Electricians need to see which circuit each breaker handle belongs to. Please design the strip that carries those numbers on the dead front of an indoor panelboard.

The breakers stand in two columns of 21 rows at 25.4 mm pitch, each column in its own window. The flat painted steel between the windows is 38.6 mm wide, so each window's edge is 19.3 mm from the panel's centre line. A strip serves seven rows of one column, and three follow each other end to end. Its own centre line lies 12.7 mm from the panel's. The breaker faces stand 1 mm in front of the steel, and the strip should stay behind them.

It sees no load, only an occasional wipe. Six go in each panel, which is 72,000 a year.

A label for seven rows needs no more than a flat piece of film, so this is adhesive polycarbonate cut on a steel-rule die. The V0 grade is flame retardant, which suits a place beside breakers.

Seven rows take 7 x 25.4 = 177.8 mm. The strip is 176.8 mm long, which leaves 1 mm between neighbours, so that small errors in sticking them down do not make the ends overlap.

It is 12 mm wide. Centred 12.7 mm from the middle, it ends 0.6 mm short of the window's edge and does not hang over the opening. At 0.5 mm thick it stays 0.5 mm behind the breaker faces. The outline is a plain rectangle, so one die cuts the strips for both columns.

The part in CadQuery (millimetres):

```python
"""Number strip."""

import cadquery as cq

PITCH = 25.4
NUMBER_W, NUMBER_ROWS = 12.7, 7

# Sketch plane of x and z; it extrudes toward -y.
result = (
    cq.Workplane("XZ")
    .rect(NUMBER_W - 0.7, NUMBER_ROWS * PITCH - 1)
    .extrude(0.5)
)
```
